This is the front piece of a space robot arm's gripper. It finds a payload's ring and is clamped against it. Two a year; vacuum. Heights are from the barrel's end face, outward.

- Barrel behind: 306 mm bore, six M6 on a 316 mm circle (the first at 15°), and on that circle, at 105°, a 6 mm dowel that stands out by 6 mm and clocks the piece.
- Payload's ring: 296 mm opening at height 12, where it seats, narrowing to 283 at 22. It arrives up to 20 mm aside.
- Its three 16 mm pins, pointed to 3 mm, stand at radius 66 (90°, 210°) and 50 (330°). Once it is seated, their points reach down to height 23.
- Three hooks, 16 thick, at 30°, 150° and 270°, clamp with 26 kN in all; their shanks sweep radii 81 to 129. Clamped, their claws reach out to radius 152, from height 24 up.
- Each hook's guide is screwed on from behind by two M6, 134 mm out along the hook's line and 27 mm to either side of it.
- In line with each hook, at radius 156, a 4 mm switch looks for the payload's ring; its leads go back into the barrel.
- Three screw bearings, 32 × 10, at radius 95 (90°, 210°, 330°), each push forward with 8.7 kN.
- Three 26 mm plugs, 28 long, at radius 58, in line with the hooks.
- A bolt driver on the axis, with a 30 mm pilot and three M4 on a 64 mm circle (90°, 210°, 330°).

The piece is round outside and crowded inside, so I turn it from 6061-T6 and then mill it from both faces.

A 3 mm spigot centres it in the barrel. The seat is a flat ring from 296 to 328 mm. Less its screw holes it has about 15,000 mm², and 26 kN press it with only 1.7 MPa. From there a cone 43 mm long narrows to 240 mm. It enters the 283 mm opening even when that is 21.6 mm aside.

The pins must be caught from at least as far. Their holes open into 45° funnels of 50 mm, which take a 3 mm point from 23.5 mm aside. The pin on the smaller radius lets the nose seat one way only.

Slots of 18 mm pass the hooks. The bearings sit in blind bores from behind, against shoulders that take 8.7 kN with 50 MPa, the bearing's 0.6 mm corner left out. Six pockets of 48 mm, 46 deep, save weight and leave 12 mm of metal at the front.

The part in CadQuery (millimetres):

```python
"""Nose. z points outward and counts from the yaw axis, a joint of the arm behind the gripper; the barrel's end face, where the brief's heights start, is at z = 1175."""

from math import cos, radians, sin
import cadquery as cq

HAND = 1230  # yaw axis to the tip face
M = {4: (0.7, 4.5, 8), 6: (1, 6.6, 11)}  # pitch, clearance, counterbore
BEARINGS = {"7201": (12, 32, 10, 18.3)}  # bore, outside, width, inner ring
LEAD_IN = 0.6
PILOT_PLAY = 0.08
BOND_GAP = 0.1
SEAT_PRESS = 0.02
SLOT_PLAY, SLOT_FLOAT = 0.08, 0.5  # of a dowel that only clocks a piece, in its slot: across, and each way along it
SCREW_SEAT = BEARINGS["7201"][1] - SEAT_PRESS
SCREW_RELIEF = 27  # behind a roller screw's bearing, whose outer ring alone meets the shoulder
PILOT_H = 3
EDGE_SWITCH = (4, 10)
EDGE_HOLE = EDGE_SWITCH[0] + BOND_GAP
GEARMOTOR_PILOT = 30
GEARMOTOR_SCREWS = (32, 3, 90)
LATCH_MODULE = 2
LATCH_PINION = 31
LATCH_WHEEL = 64
ROLLER_SCREWS = LATCH_MODULE * (LATCH_PINION + LATCH_WHEEL) / 2, 3, 90
SEAT_SWITCH_R = 156
HOOKS = (118, 3, 30)
HOOK_T = 16
HOOK_W = 22
CLEVIS_SCREWS = 54
HOOK_PIN = 10
GUIDE_R = HOOKS[0] + (HOOK_W + HOOK_PIN) / 2
BARREL_D = 326
BARREL_END = 1175
BARREL_REGISTER = 306
BARREL_SCREWS = (158, 6, 15)
BARREL_PIN = (BARREL_SCREWS[0], 1, 105)
BARREL_PIN_OUT = 6
NOSE_SEAT, NOSE_R, LIP_T = 1187, (148, 120), 12
NOSE_Z = BARREL_END - PILOT_H
PLUGS, PLUG_D, PLUG_L = (58, 3, 30), 26, 28
KEY_PINS = ((66, 90), (66, 210), (50, 330))
KEY_D = 16
KEY_L = (20, 34)
KEY_FUNNEL = 50
CLOTH = 1.5


def polar(radius, angle):
    return radius * cos(radians(angle)), radius * sin(radians(angle))


def angles(pattern):
    return [pattern[2] + 360 * k / pattern[1] for k in range(pattern[1])]


def circle(pattern, z=0):
    """The places of a bolt circle (radius, count, first angle), each with its x pointing outward."""
    return [cq.Location((*polar(pattern[0], angle), z), (0, 0, 1), angle) for angle in angles(pattern)]


def at(places):
    return cq.Workplane("XY").pushPoints(places)


def section(*points):
    """The half section of a turned piece through (r, z), or (r, z, chamfer)."""
    outline = []
    for before, (r, z, *edge), after in zip(points[-1:] + points[:-1], points, points[1:] + points[:1]):
        here = cq.Vector(r, z)
        outline += [here + (cq.Vector(*other[:2]) - here).normalized() * edge[0] for other in (before, after)] if edge else [here]
    return cq.Workplane("XZ").polyline(outline).close()


def drilled(body, places, diameter, depth):
    """Holes that go up from each place, or down if the depth is negative."""
    return body.cut(at(places).circle(diameter / 2).extrude(depth))


def tapped(body, places, size, depth):
    """Blind threads from below, drilled three pitches deeper."""
    pitch = M[size][0]
    body = drilled(body, places, size, depth)
    return drilled(body, places, round(size - pitch, 1), depth + 3 * pitch)


def seated(body, places, diameter, depth, lead_in=LEAD_IN):
    """Bores with a lead-in, for a spigot or a bearing."""
    cone = cq.Solid.makeCone(diameter / 2 + lead_in, diameter / 2 - LEAD_IN, lead_in + LEAD_IN,
                             cq.Vector(0, 0, 0), cq.Vector(0, 0, 1 if depth > 0 else -1))
    body = drilled(body, places, diameter, depth)
    return body.cut(at(places).eachpoint(lambda place: cone.moved(place), True))


def slotted(body, places, dowel, depth):
    """Slots for dowels, each along its place's x."""
    width = dowel + SLOT_PLAY
    return body.cut(at(places).slot2D(2 * SLOT_FLOAT + width, width).extrude(depth))


def counterbored(body, places, size, sunk, depth):
    """Screw holes that go down from each place."""
    _, clearance, counterbore = M[size]
    body = drilled(body, places, counterbore, -sunk)
    return drilled(body, places, clearance, -depth)


def either_side(places, span):
    return [place * cq.Location((0, side * span / 2, 0)) for place in places for side in (-1, 1)]


SEAT_GROOVE = (152, 16, 8, 9)  # the groove for a switch's leads: radius, length, width, depth
NOSE_SUNK, KEY_BORE = 6.5, KEY_D + 0.27  # a 41/64 inch drill


def key_places(z):
    return [cq.Location((*polar(*pin), z)) for pin in KEY_PINS]


def make_nose():
    """The cone that finds the fixture, with a slot for each hook and a funnel for each of the fixture's pins."""
    width = BEARINGS["7201"][2]
    spigot, depth = (BARREL_REGISTER - PILOT_PLAY) / 2, HAND - NOSE_Z
    nose = section((GEARMOTOR_PILOT / 2, NOSE_Z, LEAD_IN), (spigot, NOSE_Z, LEAD_IN), (spigot, BARREL_END), (BARREL_D / 2 + CLOTH, BARREL_END, LEAD_IN), (BARREL_D / 2 + CLOTH, NOSE_SEAT, 0.4),
                   (NOSE_R[0], NOSE_SEAT), (NOSE_R[1], HAND), (GEARMOTOR_PILOT / 2, HAND, 2)).revolve(360, (0, 0, 0), (0, 1, 0))
    nose = nose.cut(at(circle((107, *HOOKS[1:]), HAND)).rect(56, HOOK_T + 2).extrude(-depth).edges("|Z").fillet(5))
    nose = nose.cut(at(circle((150, *HOOKS[1:]), HAND)).rect(50, 64).extrude(NOSE_SEAT + LIP_T - 4 - HAND).edges("|Z").fillet(5))
    nose = drilled(nose, circle(PLUGS, HAND), PLUG_D, -(PLUG_L + 2))
    nose = drilled(nose, circle(PLUGS, HAND), 12, -depth)
    nose = seated(nose, key_places(HAND), KEY_BORE, -KEY_L[1], (KEY_FUNNEL - KEY_BORE) / 2)
    nose = counterbored(nose, circle(BARREL_SCREWS, NOSE_SEAT), 6, NOSE_SUNK, NOSE_SEAT - BARREL_END)
    nose = slotted(nose, circle(BARREL_PIN, BARREL_END), 6, BARREL_PIN_OUT + 1)
    nose = seated(nose, circle(ROLLER_SCREWS, NOSE_Z), SCREW_SEAT, width)
    nose = drilled(nose, circle(ROLLER_SCREWS, NOSE_Z), SCREW_RELIEF, width + 2)
    nose = drilled(nose, circle((92, 6, 0), NOSE_Z), 48, 46)  # lightening
    nose = drilled(nose, circle((SEAT_SWITCH_R, *HOOKS[1:]), NOSE_SEAT), EDGE_HOLE, NOSE_Z - NOSE_SEAT)
    nose = nose.cut(at(circle((SEAT_GROOVE[0], *HOOKS[1:]), NOSE_Z)).slot2D(*SEAT_GROOVE[1:3]).extrude(SEAT_GROOVE[3]))
    nose = tapped(nose, circle(GEARMOTOR_SCREWS, NOSE_Z), 4, 10)
    nose = tapped(nose, either_side(circle((GUIDE_R, *HOOKS[1:]), NOSE_Z), CLEVIS_SCREWS), 6, 14)
    return nose


result = make_nose()
```
